- A round emblem in a contrasting colour on the nose of a robotic lawn mower's glossy ASA cover.
- It lies in a round recess of 104 mm diameter, sunk 0.8 mm below the skin all over.
- The skin isn't flat there: it falls forward at about 11° and is arched across, some 1.3 mm lower at the recess's sides than in its middle. The recess's floor runs parallel to the skin.
- No holes may go through the cover.
- It should be felt as a raised disc, but not catch on twigs.
- Full sun, hose water, −20 to +60 °C.
- 50,000 a year.

A flat disc won't do: the skin drops 1.3 mm toward the sides, more than the recess is deep, so a flat edge would stand clear of it. I mould the badge to the skin's own curve, top and bottom.

ASA keeps its colour in the sun and expands like the cover, so heat doesn't shear the bond. The colour goes right through, and a scratch doesn't show.

With no holes allowed, the badge is glued. Its underside stays 0.08 mm off the recess's floor for the adhesive. The top stands 0.7 mm above the skin, enough to see and feel and too low to catch a twig. That makes the plate 1.4 mm thick, thin but still easy to fill from a gate at its edge.

The diameter is 103.2 mm, which leaves an even 0.4 mm gap that hides small errors in placing.

The part in build123d (millimetres):

```python
"""Badge plate, drawn in its place on the mower: x runs forward from the drive axle, y to the left, z up from the lawn."""

import functools
import math
from build123d import *

ROOF = [  # x, crown, upper crease (y, z), lower crease (y, z), cheek's y at CHEEK_Z
    (-220, 246, 140, 235, 202, 182, 210),
    (-135, 264, 172, 254, 213, 214, 222),
    (-55, 278, 201, 266, 223, 238, 232),
    (20, 285, 209, 270, 229, 247, 240),
    (95, 283, 202, 267, 231, 228, 245),
    (170, 275, 190, 260, 231, 217, 247),
    (245, 264, 175, 251, 231, 216, 247),
    (320, 251, 156, 240, 231, 218, 247),
    (395, 236, 130, 228, 231, 209, 247),
    (475, 220, 96, 217, 231, 196, 247)]
CHEEK_Z = 110
BADGE_X, BADGE_D, BADGE_SINK = 350, 104, 0.8


def outline(corners, z=0.0, inset=0.0):
    """A closed wire at height z round corners (x, y, radius), drawn in by inset."""
    points = [Vector(c[0], c[1], z) for c in corners]
    hand = math.copysign(1, sum(a.cross(b).Z for a, b in zip(points, points[1:] + points[:1])))
    turns = []
    for k, (point, corner) in enumerate(zip(points, corners)):
        a, b = (point - points[k - 1]).normalized(), (points[(k + 1) % len(points)] - point).normalized()
        point += Vector(-a.Y - b.Y, a.X + b.X) * (hand * inset / (1 + a.dot(b)))
        angle = math.atan2(a.cross(b).Z, a.dot(b))
        r = max(corner[2] - inset * math.copysign(1, angle * hand), 0.4) if len(corner) > 2 and corner[2] else 0
        back = r * abs(math.tan(angle / 2))
        turns.append((point - a * back, point + (b - a).normalized() * (r / math.cos(angle / 2) - r), point + b * back) if r else (point,))
    edges = []
    for turn, following in zip(turns, turns[1:] + turns[:1]):
        if len(turn) == 3:
            edges.append(Edge.make_three_point_arc(*turn))
        edges.append(Edge.make_line(turn[-1], following[0]))
    return Wire(edges)


def turned(profile, x=0, y=0, on=Plane.XY):
    """A round body from its half section (r, z, corner radius), upright at x, y."""
    return on * (Pos(x, y) * Solid.revolve(Plane.XZ * Face(outline(profile)), 360, Axis.Z))


def peg(d, z0, z1, x=0, y=0, draft=0.0, on=Plane.XY):
    """A cylinder, or a cone that narrows by draft from z0 toward z1."""
    return turned([(0, z0), (d / 2, z0), (d / 2 - draft * abs(z1 - z0), z1), (0, z1)], x, y, on)


def cut(*tools):
    add(list(tools), mode=Mode.SUBTRACT)


def common(first, *others):
    for other in others:
        first = (first & other).solids()[0]
    return first


def roof_section(x, crown, y1, z1, y2, z2, y3, depth):
    """Crown, shoulder facets and cheeks at x, depth under the skin."""
    lines = [Vector(y1, 2 * (z1 - crown)).normalized(), Vector(y2 - y1, z2 - z1).normalized(), Vector(y3 - y2, CHEEK_Z - z2).normalized()]
    blends = []
    for (y, z), a, b, size in zip(((y1, z1), (y2, z2)), lines, lines[1:], (9, 7)):
        corner = Vector(y, z) + Vector(a.Y + b.Y, -a.X - b.X) * (depth / (1 + a.dot(b)))
        blends.append((corner - a * (size - depth / 3), corner, corner + b * (size - depth / 3)))
    start, foot = blends[0][0], Vector(y3 - depth, CHEEK_Z)
    half = [blends[0], (blends[0][2], blends[1][0]), blends[1], (blends[1][2], foot)]
    flip = lambda p: Vector(-p.X, p.Y)
    runs = [(flip(start), Vector(0, start.Y - start.X * lines[0].Y / lines[0].X), start), *half, (foot, flip(foot)),
            *([flip(p) for p in run[::-1]] for run in half[::-1])]
    return Wire([Edge.make_bezier(*((x, p.X, p.Y) for p in run)) for run in runs])


@functools.cache
def roof(depth=0.0):
    """The body under the mower's top and rear covers, depth under their skin; the badge lies on the top cover."""
    return Solid.make_loft([roof_section(*row, depth) for row in ROOF])


with BuildPart() as badge:
    add(common(Location((BADGE_X, 0, 0), 180) * peg(BADGE_D - 0.8, 220, 270), roof(-0.7)))
    cut(roof(BADGE_SINK - 0.08))

result = badge.part
```
